At each end of a condenser row, a wheeled washing truss must be stopped at its upper rail. The stop sits on the flat upper side of the rail's flange, which has two M8 threads, 13 mm deep, at 40 and 75 mm behind the plane where a rubber bumper is seated. The bumper is 30 mm in diameter with an M8 x 20 stud. Its axis runs along the rail, 89 mm above that side and in line with the threads. The truss arrives at 0.5 m/s and presses the bumper with about 1 kN. The rail's lip stands up beside the stop, with its inner face 20.5 mm from the bumper's axis. The site is outdoors and wet. Fifty are needed a year.

The bumper stands 89 mm above its fixing, so this is a bracket in bending. I cut an L from 20 mm 6061 plate by laser, which needs no tooling for 50 a year, then drill and tap it from its edges.

The post is 24 mm deep along the rail, enough to take the whole 20 mm stud in a through thread. From the bumper to the foot's free face the lever is 69 mm, so 1,000 x 69 / (20 x 24² / 6) gives 36 MPa, low for this alloy. An 8 mm radius eases the inner corner.

The foot is 20 mm thick and runs 90 mm along the flange, measured from the post's front face. The blow prises the post's end off the rail, and the foot's far end gives the screws their lever: the nearer one takes about 1.6 kN. At 20 mm thick, the stop keeps 10.5 mm clear of the lip.

The model, in build123d:

```python
"""Upper stop, drawn upside down: x runs along the rail from the bumper's seat, the flange's upper side lies at y = -18, and the post rises from it toward -y."""

from build123d import *

RAIL_T = 18
STOP_T, STOP_FOOT, STOP_POST, STOP_BOLTS = 20, (90, 20), 24, (40, 75)  # thickness; the foot's length and thickness; the post's depth along the rail; the screws' distances from the bumper's seat
BUMPER, BUMPER_ZS = (30, 40, 8, 20), (-60, -107)  # diameter and length of rubber and of stud; y of the bumper's axis on the lower rail's stop and on this one. Struck at 0.5 m/s, it gives 15 at 1 kN
M8 = (8, 1.25)
CLEAR = {4: 4.5, 5: 5.5, 6: 6.6, 8: 9, 10: 11, 12: 13}
UP = (Align.CENTER, Align.CENTER, Align.MIN)
X, Y, Z = Vector(1, 0, 0), Vector(0, 1, 0), Vector(0, 0, 1)
CUT = Mode.SUBTRACT


def at(origin, z=Z, x=None):
    return Location(Plane(origin, x_dir=x, z_dir=z))


def outline(*corners):
    """A face through corners (x, y) or (x, y, radius)."""
    with BuildSketch(mode=Mode.PRIVATE) as face:
        with BuildLine():
            Polyline([c[:2] for c in corners], close=True)
        make_face()
        for c in corners:
            if len(c) > 2:
                fillet(face.vertices().sort_by_distance((*c[:2], 0))[0], c[2])
    flat = face.sketch.face()
    return flat if flat.normal_at().Z > 0 else -flat


def hole(start, way, d, depth, **more):
    return dict(at=tuple(start), along=tuple(way), d=d, depth=depth, **more)


def tapped(start, way, size, depth, drilled=None):
    return hole(start, way, round((size[0] - size[1]) * 20) / 20 if size[0] < 14 else round((size[0] - size[1]) * 4) / 4, drilled or depth + 2.5 * size[1], tap=size[0], pitch=size[1], tap_depth=depth)


def tapped_through(start, way, size, t):
    return tapped(start, way, size, t + 2 * size[1])


def drill(holes):
    for h in holes:
        r, depth = h.get("ream", h["d"]) / 2, h["depth"]
        with Locations(at(h["at"], h["along"])):
            Cylinder(r, depth, align=UP, mode=CUT)
            with Locations((0, 0, depth)):
                Cone(r, 0, 0.6 * r, align=UP, mode=CUT)
            if "tap" in h:
                Cylinder(h["tap"] / 2, h["tap_depth"], align=UP, mode=CUT)
            if "countersink" in h:
                Cone(h["countersink"] / 2, 0, h["countersink"] / 2, align=UP, mode=CUT)


def stop_holes(z):
    return [tapped_through((0, z, 0), X, M8, STOP_POST), *[hole((y, -RAIL_T, 0), -Y, CLEAR[8], STOP_FOOT[1] + 2) for y in STOP_BOLTS]]


z = BUMPER_ZS[1]

length, sole, low = STOP_FOOT[0], -RAIL_T - STOP_FOOT[1], z - BUMPER[0] / 2
with BuildPart() as stop:
    extrude(outline((0, -RAIL_T), (length, -RAIL_T), (length, sole, 3), (STOP_POST, sole, 8), (STOP_POST, low, 3), (0, low)), STOP_T / 2, both=True)
    drill(stop_holes(z))

result = stop.part
```
